The lifting carriage of a 4,000 kg stacker has two upright side plates with rollers that run in the mast. This beam ties the plates together at the upper front. x is measured from the centre, y toward the forks, z from the floor with the forks down.

- The side plates are 25 mm thick, x ±240 to ±265. Each offers a front edge at y 935, from a ledge at z 554 up to z 678.
- Keep the plates parallel when the load pushes sideways with 4 kN. Their rollers are 580 mm apart in height.
- Stay clear of the mast's mounting plates, which end at y 915, and of the fork frame's hinge lugs, which begin at y 992.
- Stay within the truck's legs, x ±635.
- One for each truck, 120 a year.

Sideways load tries to push the two side plates out of square. Each takes about 2 kN, and over half the roller distance that gives 2 kN × 0.29 m = 0.58 kN m at the beam's joint.

A flat plate on edge resists this best. I cut it from 25 mm S355 and let it fill the whole front edge, from the ledge at z 554 to z 678. At 124 mm deep its section modulus is 64,000 mm³, so it bears about 9 MPa. The depth is there for long welds and a square carriage, not for strength.

It occupies y 935 to 960. That leaves 20 mm to the mast's mounting plates and 32 mm to the hinge lugs.

The ends run on to x ±530 at the foot and carry a narrow upright horn each, with a notch beside it. Four 6.6 mm holes sit 20 mm under the top edge. The beam is welded in and coated with the carriage.

The model, in CadQuery:

```python
"""Top beam, drawn flat.

x is the truck's x, and y is the height from the floor. z runs toward the rear, from the front face (0, the truck's y 960) to the face on the side plates (25, the truck's y 935).
"""

import cadquery as cq

CLEAR = {3: 3.4, 4: 4.5, 5: 5.5, 6: 6.6, 8: 9, 10: 11, 12: 13.5, 16: 17.5, 20: 22, 24: 25}  # clearance holes, by metric screw size
BOTH = (-1, 1)  # left, right


def grid(xs, ys):
    return [(x, y) for x in xs for y in ys]


def both(*xs):
    return [s * x for x in xs for s in BOTH]


CARRIAGE_T = 25
CARRIAGE_TOP = 678
TOP_BEAM_Z, TOP_BEAM_HALF = 554, 530


def mirrored(*half):
    """The corners of a symmetric outline from those of its right half."""
    return [*half, *[(-c[0], *c[1:]) for c in reversed(half) if c[0]]]


half = [(TOP_BEAM_HALF, TOP_BEAM_Z, 4), (TOP_BEAM_HALF + 18, CARRIAGE_TOP, 8), (TOP_BEAM_HALF - 4, CARRIAGE_TOP, 8), (505, 580, 8), (460, 590, 30), (455, CARRIAGE_TOP, 10)]
corners = mirrored(*half)
beam = cq.Workplane("XY").polyline([c[:2] for c in corners]).close().extrude(CARRIAGE_T)
for u, v, radius in corners:
    beam = beam.edges("|Z").edges(cq.selectors.NearestToPointSelector((u, v, CARRIAGE_T / 2))).fillet(radius)
beam = (
    beam.faces(">Z")
    .workplane(origin=(0, 0, CARRIAGE_T))
    .pushPoints(grid(both(380, 440), [CARRIAGE_TOP - 20]))
    .hole(CLEAR[6])
)

result = beam
```
